This piece carries a lathe spindle, its axis 100 mm above the bed. Four M12 bolts hold it, 77 mm apart along the axis and 128 across, centred between its end faces, which are 100 mm apart.

- Bearings: two outer rings, 75 mm diameter, 15.5 wide. Their backs face each other, 27 mm in from each end; both push inward.
- Covers: 74.9 mm spigots 6 long, 90 outside, four M3 screws on an 82 circle at 45 degrees.
- Grease: an M6 nipple behind each bearing, on one side.
- Chuck bolt heads, 13 mm across and centred 54 above the axis, must pass over the front 9 mm.
- On top, 68 mm from the front: a curved plate on two 2 mm pins, 55 apart round the arc.

Loads: 1,000 N across, 103 mm ahead of the front; 500 N sideways, 45 behind the rear; 500 N thrust rearward. Keep within 180 mm width. 600 a year.

Barrel, webs and foot make one sand casting in iron, stress relieved before machining. The parting plane runs through the axis, and webs and foot thicken toward it by 1 degree of draft.

The barrel is 100 mm outside, leaving 12.5 mm around the bearings, or 7.5 mm under the flat on top. Each seat is 74.98 mm for a press fit and ends at a shoulder 3.5 mm high, which takes the thrust. A short taper at the mouth starts the ring. Both seats are ground in one holding so that they line up.

Two webs, 16 mm thick at their edges, stand near the barrel's ends, below the bearings, with 4 mm root fillets. The foot is 160 mm wide, so 16 mm remains from bolt centre to side edge.

Grease enters 32 mm from each end, just behind the shoulder. A flat 45 mm above the axis and 20 mm long clears the bolt heads, which reach down to 47.5 mm.

The part in CadQuery (millimetres):

```python
"""Housing."""

import cadquery as cq
from math import degrees, radians, tan

CENTRE_HEIGHT, BARREL_D, BARREL_L = 100, 100, 100
FOOT_W, FOOT_T = 160, 15
FOOT_HOLE, FOOT_HOLES = 13, (77, 128)  # for M12 bolts
WEB_T, WEB_W, WEB_SPAN = 16, 86, 73
WEB_EDGE, WEB_ROOT = 2, 4
DRAFT = tan(radians(1))  # webs and foot thicken toward the parting through the axis
FLAT_L, FLAT_R = 20, 45  # lets the chuck bolts pass
CORE_D, SHOULDER_D, SHOULDER_DEPTH, MOUTH_D = 62, 68, 36, 76
NIPPLE_AT = 32
NIPPLE_THREAD = 6
NIPPLE_SEAT = (12, 2)
NIPPLE_DEPTH, GREASE_WAY = 8, 5
NIPPLE_PLACES = [(0, x) for x in (NIPPLE_AT, BARREL_L - NIPPLE_AT)]
BARREL_ENDS = [
    cq.Workplane("ZY", origin=(0, 0, CENTRE_HEIGHT)),
    cq.Workplane("YZ", origin=(BARREL_L, 0, CENTRE_HEIGHT)),
]
PLATE_AT = 68
PLATE_T = 0.5
RIVET_D = 2
RIVET_L = 5
RIVET_SPAN = 55
PLATE_R = (BARREL_D + PLATE_T) / 2
RIVET_ANGLE = degrees(RIVET_SPAN / 2 / PLATE_R)
CUP_D = 75
CONE_W = 20
CONE_AT = 7
SEAT_DEPTH = CONE_AT + CONE_W
CAP_SCREW = 3
CAP_SCREWS = 4
CAP_CIRCLE = 82
CAP_DEPTH = 8
TIGHT = 0.02
BEVEL = tan(radians(30))


def housing_casting():
    """Barrel, webs and foot, before any hole."""
    crown, ridge = FOOT_T + DRAFT * FOOT_W / 2, (WEB_T + DRAFT * WEB_W) / 2
    foot = [(-FOOT_W / 2, 0), (FOOT_W / 2, 0), (FOOT_W / 2, FOOT_T), (0, crown), (-FOOT_W / 2, FOOT_T)]
    half_web = [(ridge, 0), (WEB_T / 2, WEB_W / 2), (-WEB_T / 2, WEB_W / 2)]
    web = (
        cq.Workplane("XY", origin=((BARREL_L - WEB_SPAN) / 2, 0, 0))
        .polyline(half_web + [(-x, -y) for x, y in half_web])
        .close()
        .extrude(CENTRE_HEIGHT)
        .edges("|Z and (>Y or <Y)")
        .fillet(WEB_EDGE)
    )
    barrel = cq.Workplane("ZY", origin=(0, 0, CENTRE_HEIGHT)).circle(BARREL_D / 2).extrude(-BARREL_L)

    def at_web_root(edge):
        """Whether an edge lies around a web, between the foot and the barrel axis."""
        centre = edge.Center()
        beside_web = abs(abs(centre.x - BARREL_L / 2) - WEB_SPAN / 2) < ridge
        return beside_web and FOOT_T < centre.z < CENTRE_HEIGHT

    return (
        cq.Workplane("YZ")
        .polyline(foot)
        .close()
        .extrude(BARREL_L)
        .union(web)
        .union(web.translate((WEB_SPAN, 0, 0)))
        .union(barrel)
        .edges("not |Z")
        .filter(at_web_root)
        .fillet(WEB_ROOT)
    )


seat_r = (CUP_D - TIGHT) / 2
half_bore = [
    (0, MOUTH_D / 2),
    ((MOUTH_D / 2 - seat_r) / BEVEL, seat_r),  # lead-in for the cup
    (SEAT_DEPTH, seat_r),
    (SEAT_DEPTH, SHOULDER_D / 2),
    (SHOULDER_DEPTH, SHOULDER_D / 2),
    (SHOULDER_DEPTH, CORE_D / 2),
]
bore = (
    cq.Workplane("XZ", origin=(0, 0, CENTRE_HEIGHT))
    .polyline([(0, 0)] + half_bore + [(BARREL_L - x, r) for x, r in reversed(half_bore)] + [(BARREL_L, 0)])
    .close()
    .revolve(360, (0, 0, 0), (1, 0, 0))
)
housing = housing_casting().cut(bore)

for end in BARREL_ENDS:
    housing = (
        housing.copyWorkplane(end)
        .polarArray(CAP_CIRCLE / 2, 180 / CAP_SCREWS, 360, CAP_SCREWS)
        .hole(CAP_SCREW, CAP_DEPTH)
    )

housing = (
    housing.copyWorkplane(cq.Workplane("ZX", origin=(0, BARREL_D / 2, CENTRE_HEIGHT)))
    .pushPoints(NIPPLE_PLACES)
    .cboreHole(NIPPLE_THREAD, NIPPLE_SEAT[0], NIPPLE_SEAT[1], NIPPLE_SEAT[1] + NIPPLE_DEPTH)
    .pushPoints(NIPPLE_PLACES)
    .hole(GREASE_WAY, BARREL_D / 2)
)

flat = cq.Workplane("XY", origin=(0, 0, CENTRE_HEIGHT + FLAT_R)).box(
    FLAT_L, BARREL_D, BARREL_D, centered=(False, True, False)
)
housing = housing.cut(flat)

housing = (
    housing.copyWorkplane(cq.Workplane("XY", origin=(BARREL_L / 2, 0, CENTRE_HEIGHT)))
    .rarray(*FOOT_HOLES, 2, 2)
    .hole(FOOT_HOLE)
)

rivet_hole = (
    cq.Workplane("XY", origin=(PLATE_AT, 0, CENTRE_HEIGHT + BARREL_D / 2 + PLATE_T))
    .circle(RIVET_D / 2)
    .extrude(-(RIVET_L + 1))
)
for side in (1, -1):
    housing = housing.cut(
        rivet_hole.rotate((0, 0, CENTRE_HEIGHT), (1, 0, CENTRE_HEIGHT), side * RIVET_ANGLE)
    )

result = housing
```
